- Closes a spare switch opening in the front wall of a laboratory shaker's die-cast base.
- The opening is 11 mm high. It is 27.6 mm wide at the bottom and 28.4 mm at the top, where the next casting closes it.
- The wall is 4.5 mm thick, plus its powder coat. Beside and below the opening the face is flat for at least 3 mm. Above it, the next casting's face is set back by 1.4 mm.
- It goes in from the front by hand, once, and must then stay in under vibration at up to 42 Hz.
- It is wiped with detergent and 70% ethanol.
- It carries no other load.
- 2,000 a year.

The plug only has to cover a hole and stay there, so it is one nylon moulding that snaps in without screws.

A face plate of 31 x 16 mm and 2 mm thickness laps the opening by at least 1.3 mm at the sides and 2.5 mm below. Above, the step leaves a slit of 1.4 mm behind it.

Two legs, 27.4 mm apart over their outsides, pass through the opening. Their barbs spread to 29 mm behind the wall. The shoulders sit 4.9 mm behind the plate, so they clear the 4.5 mm wall and its coat.

At the narrow bottom of the opening each barb must give way by 0.7 mm. With legs 1.1 mm thick at the root, the strain is about 1.5 x 1.1 x 0.7 / 4.9² = 4.8%. Nylon that has taken up moisture stands that for a single fitting. The legs thin towards their tips and the barbs slope, which leads them in.

CAD program (CadQuery, mm):

```python
"""Blanking plug. Blanks the spare switch opening; its two legs snap behind the wall."""

import cadquery as cq

WALL = 4.5
PLUG_W = 31
PLUG_H = 16
NOTCH_W = 28
NOTCH_H = 11
BARB_Z = WALL + 0.4  # the plug's barbs clear the coated wall

leg = NOTCH_W / 2 - 0.3
face = cq.Sketch().rect(PLUG_W, PLUG_H).vertices().fillet(1.2).reset()
field = cq.Sketch().rect(PLUG_W - 6, PLUG_H - 5).vertices().fillet(1.5).reset()

plate = cq.Workplane("XY").placeSketch(face).extrude(2, taper=3)
recess = cq.Workplane("XY", origin=(0, 0, 2)).placeSketch(field).extrude(-0.4, taper=30)

legs = (
    cq.Workplane("XZ")
    .polyline([
        (leg, 0),
        (leg - 1.1, 0),
        (leg - 0.9, -BARB_Z - 3),
        (leg - 0.1, -BARB_Z - 3),
        (leg + 0.8, -BARB_Z - 0.5),
        (leg + 0.8, -BARB_Z),
        (leg, -BARB_Z),
    ])
    .close()
    .extrude(NOTCH_H / 2 - 0.3, both=True)
    .mirror("YZ", union=True)
)

plug = plate.cut(recess).union(legs)

result = plug
```
